On one flank of a wooden walking horse, a visible crank turns a 3.98 mm steel pin that carries the four rods of two legs, 13 mm from the shaft's axis and on the side of the shaft's flat. The shaft end is 4.92 mm in diameter with a flat 2.0 mm from its axis; the flat ends in a step, and 5.2 mm beyond it the shaft stops, with an M2 thread for a screw whose head is 7 mm across and 0.6 high. The first rod's inner face runs 6.7 mm from the step, the torque is up to 0.06 N m, and a rod may pull with 10 N at 21 mm from the step. It must come off for service; 600 a year.

The pin's seat decides the thickness. A 10 N pull far out on the pin tries to lever it out of the wood, so the disc is 6 mm thick and a 0.6 mm pad round the pin deepens the seat to 6.6. The edge pressure is then about 7 MPa, close to what beech should see. The pad also spaces the first rod, with 0.1 mm of play.

The disc is 35 mm across, which leaves 2.5 mm of wood outside the 4 mm pin hole.

The disc sits on the shaft by an aluminium hub, glued with epoxy into a 10.1 mm hole. The hub is a separate turned piece, to be drawn and ordered with the disc: 10 mm across and 6 long, with a D-shaped bore that matches the shaft's size and flat for a push fit. The bore has to carry the torque and set the crank's angle, yet let the disc come off. As a round hub can turn in its hole, it is glued on a flat jig with a D-shaped peg and a 4 mm pin 13 mm apart, which keeps the backs flush and the bore's flat toward the crank pin. A recess in the hub, 7.2 mm wide and 0.8 deep, sinks the screw's head 0.2 mm below the face, clear of the passing rods, as long as the hub's back is level with the step.

Bare beech is too soft for the bore: the flat is 2.86 mm wide and grips over 5.2 mm, so 0.06 N m would press its edge with 3 x 60 / (5.2 x 1.43²) = 17 MPa, and the 10 N pull would tilt the disc on the shaft with about 9 MPa. Aluminium bears both easily. The tilt presses the wood round the hub with only about 3 MPa, and the torque shears the glue with 60 / (5 x 188) = 0.06 MPa. The bore has no countersink at the back: one 5.6 mm wide would swallow the step and let the disc slide 0.34 mm too far in; the screw's head would then stand 0.14 mm proud and no longer hold the disc.

The disc is routed in beech from a planed board, with edges rounded to 1 mm.

The part in build123d (millimetres):

```python
"""Far crank disc. Its glued hub is a push fit, kept by a screw in the shaft's end"""

from collections import namedtuple
from build123d import *

BODY_GAP, PLATE_T, EDGE_R = 20, 5, 1
HUB_D, GLUE_GAP = 10, 0.1  # the aluminium hub is a separate piece, with the D-shaped bore and the recess for the screw's head
CRANK_DISC_D = 35
CRANK_THROW = 13
LINK_T = 3.5
LAYER = 4.2
DISC_T, PLATE_GAP = 6, 1.7  # discs and arches, the first layer, are thicker to seat the long pins, and stand clear of the plate
PAD_D, BOSS_D = 6.8, 7.5  # the links carry their own spacers: a pad toward the next layer, a boss across an empty one
STOUT_D = 4
FLOAT = 0.1
LEAD_IN = 0.3
KEEPER_HEAD, SINK_PLAY = (4, 0.5), 0.2  # wafer heads for the thin pins
BODY_HALF = BODY_GAP / 2 + PLATE_T
UP = (Align.CENTER, Align.CENTER, Align.MIN)


Eye = namedtuple("Eye", "d spacer sink", defaults=(0, None))


def board_piece(outline, thickness, eyes=(), windows=(), rounded=True):
    """A piece cut from a planed board: rounded edges, pin holes with their spacers and lead-ins, and windows."""
    with BuildPart() as piece:
        extrude(outline, thickness, dir=(0, 0, 1))
        if rounded:
            fillet(piece.faces().filter_by(Plane.XY).edges(), EDGE_R)
        for (x, y), (d, spacer, sink) in eyes:
            if spacer:
                with Locations((x, y, thickness)):
                    Cylinder((BOSS_D if spacer > LAYER else PAD_D) / 2, spacer, align=UP)
            with Locations((x, y, thickness + spacer)):
                CounterSinkHole(d / 2, d / 2 + LEAD_IN, thickness + spacer + 1, 90)
            with Locations(Plane((x, y, 0), z_dir=(0, 0, -1))):
                if sink is None:
                    CounterSinkHole(d / 2, d / 2 + LEAD_IN, thickness / 2, 90)
                elif sink:
                    Hole((KEEPER_HEAD[0] + SINK_PLAY) / 2, sink)
        for window in windows:
            extrude(window, thickness, dir=(0, 0, 1), mode=Mode.SUBTRACT)
    return piece.part


def layer_face(layer):
    """How far a layer's outer face lies from the middle plane; layer 0 is the body plate."""
    return BODY_HALF + PLATE_GAP + DISC_T + (layer - 1) * LAYER if layer else BODY_HALF


def layer_back(layer):
    return layer_face(layer) - {0: PLATE_T, 1: DISC_T}.get(layer, LINK_T)


def spacer_between(inner, outer):
    return layer_back(outer) - layer_face(inner) - FLOAT


PAD = spacer_between(1, 2)
SEAT_STOUT = Eye(STOUT_D, PAD, 0)

with BuildSketch() as hub_hole:
    Circle((HUB_D + GLUE_GAP) / 2)
with BuildSketch() as outline:
    Circle(CRANK_DISC_D / 2)

result = board_piece(outline.sketch, DISC_T, [((0, CRANK_THROW), SEAT_STOUT)], [hub_hole.sketch])
```
